A tower server needs a smooth lid over its roof, which is full of rivet and screw heads up to 1.7 mm high, and the same lid must hold the upper pivot of the front door. Measured x back from the chassis front, y in from the outer face of the open side and z up from the ground, the roof's top face is at z = 461, the body is 653 long and 200 wide, and tapped M3 holes wait at (30, 60), (30, 135), (375, 30), (375, 170) and (600, 103.7). The door turns about x = -9.5, y = 193.5 in a 4.5 bore that opens in the door's sloping top at about z = 457; its weight of about 0.25 kg pulls the upper pivot sideways with about 0.5 N, and 20,000 lids are needed a year, with edges safe to touch.

The lid has to clear the heads yet be screwed down firmly. I fold it from 1 mm galvanised steel with its underside at z = 463, 2 above the roof. At each screw a dimple 2 deep brings the sheet down onto the roof. Its 9 wide floor takes a 5.7 button head 1.65 high, which ends just below the lid's top face.

Skirts 5 deep lie along both sides of the body and stiffen the long edges. They stand 201 apart inside, which leaves 0.5 of play at each side; at 200, exactly the body's width, a lid folded a few tenths too narrow would jam on the body. At the front a flat gusset grows out of the same sheet to the door's axis, with a 4.2 hole for a pressed-in standoff that serves as the pivot. The gusset is about 36 wide where it leaves the lid, ample for 0.5 N and useful when somebody leans on the door.

The sheet is pierced, formed and blanked from coil, then folded. It is too large to tumble, so its cut edges are brushed to a 0.2 break.

The part in CadQuery (millimetres):

```python
"""Top cover."""

import math
import cadquery as cq

T = 1
H = T / 2
EDGE = 0.2  # break of the cut edges that a hand meets; a panel is blanked without it, then brushed
CLEAR = 3.4
M3_POST = 4.2
NEAR = 0.5
WALL = 199.5
ROOF = 460.5
TOP = 463.5
DOOR_PIN = (-9.5, 193.5)
COVER_SCREWS = [(30, 60), (30, 135), (375, 30), (375, 170), (600, 103.7)]

START, STOP = -3, 650
LENGTH = STOP - START
RIM = TOP - 4.5  # lower edge of the flanges
PLAY = 0.5  # between the body and each flange, for the tolerance of the folds
Y0, Y1 = NEAR - T - PLAY, WALL + T + PLAY  # middle of the flanges


def door_ear(z, y):
    """A gusset for a pin of the door."""
    px, py = DOOR_PIN
    r = 13 / 2
    return (
        cq.Workplane("XY", origin=(0, 0, z - H))
        .moveTo(4, y - 48)
        .lineTo(4, y)
        .lineTo(px + math.sqrt(r**2 - (y - py) ** 2), y)
        .threePointArc((px, py + r), (px - r, py))
        .lineTo(px - r, y - 14)
        .close()
        .extrude(T)
        .edges("|Z").edges("<X").edges("<Y")
        .fillet(2)
    )


def is_cut_edge(e):
    """True for the long cut edges, not for those across the sheet or along the bends."""
    across = abs(e.Length() - T) < 1e-6
    bend = e.Length() > LENGTH - 0.01 and e.Center().z > RIM + 1
    return not across and not bend


# A sheet bent down along both sides
inside = (
    cq.Workplane("XY", origin=(START - 1, Y0 + H, RIM - 1))
    .box(LENGTH + 2, Y1 - Y0 - T, TOP - H - RIM + 1, centered=False)
    .edges("|X and >Z")
    .fillet(1.5 * T - H)
)
cover = (
    cq.Workplane("XY", origin=(START, Y0 - H, RIM))
    .box(LENGTH, Y1 - Y0 + T, TOP + H - RIM, centered=False)
    .edges("|X and >Z")
    .fillet(1.5 * T + H)
    .cut(inside)
    .union(door_ear(TOP, DOOR_PIN[1] + 2))
)
cover = cover.edges().filter(is_cut_edge).chamfer(EDGE)

# Dimples with walls at 45 degrees
depth = TOP - ROOF - T
cone = cq.Solid.makeCone(13 / 2 - depth, 13 / 2, depth)
dimples = (
    cq.Workplane("XY", origin=(0, 0, TOP - H - depth))
    .pushPoints(COVER_SCREWS)
    .eachpoint(lambda loc: cone.moved(loc), True)
)
cover = cover.union(dimples).cut(dimples.translate((0, 0, T)))

# Holes for the door pin and the screws
holes = cq.Workplane("XY", origin=(0, 0, ROOF - H))
cover = cover.cut(holes.pushPoints([DOOR_PIN]).circle(M3_POST / 2).extrude(5))
cover = cover.cut(holes.pushPoints(COVER_SCREWS).circle(CLEAR / 2).extrude(5))

result = cover
```
